We need the moving core of a check valve for clean, dry gas. Take the valve's flat seat as zero and measure downstream, with the valve forced shut.

- Seat: flat outside a 5.6 mm bore edge. Back pressure of 207 bar on an 8.8 mm sealing circle presses the core onto it with 1.26 kN.
- Seal: a rubber ring, 10.4 mm outside, sealing on the 8.8 mm circle. The core carries it, and gas must not peel it off.
- Spring: a flat disc whose 5.6 mm hub is 0.2 mm thick with a 4.2 mm hole, upstream side at 3.2. The core must hold the hub. As the core lifts, the arms outside the hub trail it: by up to 0.8 mm within a 10.8 mm circle, and by the full travel at their outer ends, which the body holds.
- Stop: a flat plate at 7.6, solid within 7.3 mm. The core meets it after 1.3 mm of travel, with 90 N.

The chamber is 16 mm across and nothing may rub on it. Quantity: 10,000 a year.

Everything on this piece must run true to one axis, so rim, boss and stem are turned together from 316L bar. The piece is then held on its tail for facing and grooving.

A 7.2 mm steel face takes the back pressure. Less its edge chamfer it bears on 13.9 mm² of seat, at 91 MPa against a yield of 170 MPa. Behind it the metal narrows to 6.55 mm, a dovetail that keys the rubber. A 10.8 mm rim, 0.8 mm thick, backs the ring and leaves 0.2 mm bare for the mould to shut on. A reverse proof test must confirm the rim.

The 5.4 mm boss holds the hub 1.2 mm behind the rim, more than the 0.8 mm by which the arms trail over the rim. The stem is staked into a 4.8 mm collar over the hub, so no loose fastener sits in the gas.

The tail ends at 6.3 mm, which leaves the 1.3 mm of travel.

CAD program (CadQuery, mm):

```python
"""Poppet."""

import cadquery as cq

EDGE = 0.2
POPPET_D, POPPET_RIM = 10.8, 0.8
BOSS_D, BOSS_Z = 5.4, 3.2  # carries the spring's hub, with the arms clear of the poppet's back
FACE_D, FACE_LAND = 7.2, 0.3  # the steel face that carries back pressure
KEY_D, KEY_L, KEY_R = 6.2, 1.2, 0.25  # dovetail groove for the rubber
STEM_D, STEM_PLAY, COLLAR_D, COLLAR_L = 4.2, 0.1, 4.8, 0.25  # the stem is staked into a collar over the hub
TAIL_D, POPPET_L = 3.6, 6.3  # the tail lands on the stop
SPRING_T = 0.2  # the hub's thickness; the rubber lip stands 0.4 mm proud of the steel face, so at 0.6 N/mm the spring has 0.24 N of preload: the valve cracks at 0.04 bar


def corner(d, z):
    """The corner of a half section at this diameter and length."""
    return cq.selectors.NearestToPointSelector((d / 2, z, 0))


staked = True

hub_top = BOSS_Z + SPRING_T
if staked:
    stem = [(STEM_D / 2, BOSS_Z), (STEM_D / 2, hub_top), (COLLAR_D / 2, hub_top), (COLLAR_D / 2, hub_top + COLLAR_L)]
else:  # the same metal as a plain step that passes the hub
    stem_d = STEM_D - STEM_PLAY
    stem_l = ((STEM_D**2 - TAIL_D**2) * SPRING_T + (COLLAR_D**2 - TAIL_D**2) * COLLAR_L) / (stem_d**2 - TAIL_D**2)
    stem = [(stem_d / 2, BOSS_Z), (stem_d / 2, BOSS_Z + stem_l)]
back = KEY_L + POPPET_RIM
section = (
    cq.Sketch()
    .polygon([
        (0, 0), (FACE_D / 2, 0), (FACE_D / 2, FACE_LAND), (KEY_D / 2, KEY_L), (POPPET_D / 2, KEY_L),
        (POPPET_D / 2, back), (BOSS_D / 2, back), (BOSS_D / 2, BOSS_Z), *stem,
        (TAIL_D / 2, stem[-1][1]), (TAIL_D / 2, POPPET_L), (0, POPPET_L), (0, 0),
    ])
    .vertices(corner(KEY_D, KEY_L) + corner(BOSS_D, back))
    .fillet(KEY_R)
    .reset()
    .vertices(corner(FACE_D, 0) + corner(TAIL_D, POPPET_L))
    .chamfer(EDGE / 2)
    .reset()
)
poppet = cq.Workplane("XZ").placeSketch(section).revolve(360, (0, 0, 0), (0, 1, 0))

result = poppet
```
